- Forms one round boss, from below, in 0.8 mm mild steel strip at each press stroke.
- Boss: 24 mm across its base, 1.5 mm high, with sloping flanks and a flat top about 20 mm across. The sheet must not tear at the edge.
- Datum: the back of the die plate that holds it. The plate is 25 mm thick with a 24 mm bore, counterbored 28 mm x 5.1 mm from the back. A hardened plate closes the back.
- A matching cavity comes down from above.
- Load: up to 25 kN downward, 40 times a minute. On the upstroke the sheet may drag it upward.
- Neighbouring bosses are 36 mm away.
- Oiled strip; must be replaceable by itself.
- 60 a year.

This is a wearing form tool under repeated pressure, so it is D2 hardened to 58 HRC. Every working surface is round, which makes it a turned piece, ground on the fit afterwards.

The body is 24.02 mm for a light press fit in the 24 mm bore. It stands 26.5 mm tall, which puts the form 1.5 mm above the die face. The flank narrows by 2 mm a side over that height, and the top edge is rounded to 1.5 mm so the sheet flows over it.

A collar 27 mm in diameter and 5 mm high stops the sheet from pulling the button out. It is 0.1 mm lower than its counterbore, so the button rests on the hardened plate behind. There 25,000 N on 573 mm² is 44 MPa. With the die plate off, the button can be pushed out backward and changed alone.

CAD program (build123d, mm):

```python
"""Boss button, solid, with a rounded top edge. It stands on z = 0, the back of the die plate."""

from build123d import *

CLEARANCE = 0.06
LAND = 3
RELIEF = 1
PLAY = 0.03
LIGHT = 0.02
EDGE = 1
DIE_T = 25
COLLAR = 3
COLLAR_H = 5
POINT_D = 6
DIE_HOLE = POINT_D - PLAY + 2 * CLEARANCE
SLUG_HOLE = POINT_D + 2 * RELIEF
SLUG_CONE = 0.35
BOSS_D, DIMPLE_D, EMBOSS_H, EMBOSS_TAPER = 24, 10, 1.5, 2
BUTTON_R = 1.5


def turned(profile):
    with BuildPart(mode=Mode.PRIVATE) as piece:
        with BuildSketch(Plane.XZ):
            Polygon(*[(d / 2, z) for d, z in profile], align=None)
        revolve(axis=Axis.Z)
    return piece.part


def collar(d, z=0):
    """The end of a profile: a collar that stands on z."""
    return [(d + COLLAR, z + COLLAR_H), (d + COLLAR, z), (0, z)]


def nose(d, z, lead=EDGE, taper=EDGE):
    """The start of a profile: an end face at z with its lead-in."""
    return [(0, z), (d - 2 * taper, z), (d, z - lead)]


BOSS_BUTTON, DIMPLE_BUTTON = (nose(d + LIGHT, DIE_T + EMBOSS_H, EMBOSS_H, EMBOSS_TAPER) + [(d + LIGHT, COLLAR_H)] + collar(d)
                              for d in (BOSS_D, DIMPLE_D))
profile = BOSS_BUTTON
pierced = False

top = profile[0][1]
with BuildPart() as button:
    add(turned(profile))
    if top > DIE_T:
        fillet(button.edges().group_by(Axis.Z)[-1], BUTTON_R)
    if pierced:
        bore = [(0, top), (DIE_HOLE, top), (DIE_HOLE, top - LAND), (SLUG_HOLE, top - LAND - SLUG_CONE), (SLUG_HOLE, 0), (0, 0)]
        add(turned(bore), mode=Mode.SUBTRACT)

result = button.part
```
